A robot's drive wheel hangs on a swing arm, and this part is the arm's pivot. The arm is 25 mm wide, with plain bushes of 12 mm bore that reach 11 mm in from each face. It sits in a fork with 12 mm bores, whose cheeks are 27.4 mm apart inside and 39 mm outside. A steel wall stands 24.5 mm inboard of the arm's middle; outboard there is room.

The arm swings 5.1° each way, dry and indoors. The wheel's tread runs 82.5 mm outboard of the arm's middle and carries up to 800 N, with a side push of 480 N, 166 mm behind the pivot and 50 mm below it. So the pivot must also resist a tilting moment of 120 N m in all. It must stay put for years, yet come out with hand tools when a drive is overhauled on the bench. 600 a year.

The tilting moment governs, not the plain load. The cheeks' middles are 33.2 mm apart, so each pushes with 120,000 / 33.2 = 3,610 N, acting 9.6 mm from the middle of the nearest bush. That bends the pin with 34.7 N m, or 34,700 / 168 = 207 MPa at 12 mm diameter. Quenched and tempered 42CrMo4 takes this easily and needs no heat treatment after turning.

The body is 11.97 mm, a running fit in the 12 mm bores. A 17 mm head, 3 mm thick, stops it against the outboard cheek. At the other end an 11.5 mm groove takes a standard 12 mm circlip just outside the cheek, so circlip pliers are enough to free it. The tail ends 22.5 mm from the middle, 2 mm short of the wall, and its chamfer helps it into the bushes.

The part in CadQuery (millimetres):

```python
"""Pivot pin."""

import cadquery as cq

ARM_W = 25
PIN_D = 12
CLEVIS_W = ARM_W + 14
PIN_GROOVE = (11.5, 1.1)
PIN_CLIP = CLEVIS_W / 2 + 0.1


def pin_profile():
    r, ear = PIN_D / 2 - 0.015, CLEVIS_W / 2  # f7
    return [(r - 0.6, -ear - 3), (r, -ear - 2.4), (r, ear), (r + 2.5, ear), (r + 2.5, ear + 3)]


profile = pin_profile()
pin = (
    cq.Workplane("XZ")
    .polyline([(0, profile[0][1]), *profile, (0, profile[-1][1])])
    .close()
    .revolve(360, (0, 0), (0, 1))
)
groove = (
    cq.Workplane("XY")
    .workplane(offset=-PIN_CLIP - PIN_GROOVE[1])
    .circle(PIN_D)
    .circle(PIN_GROOVE[0] / 2)
    .extrude(PIN_GROOVE[1])
)

result = pin.cut(groove)
```
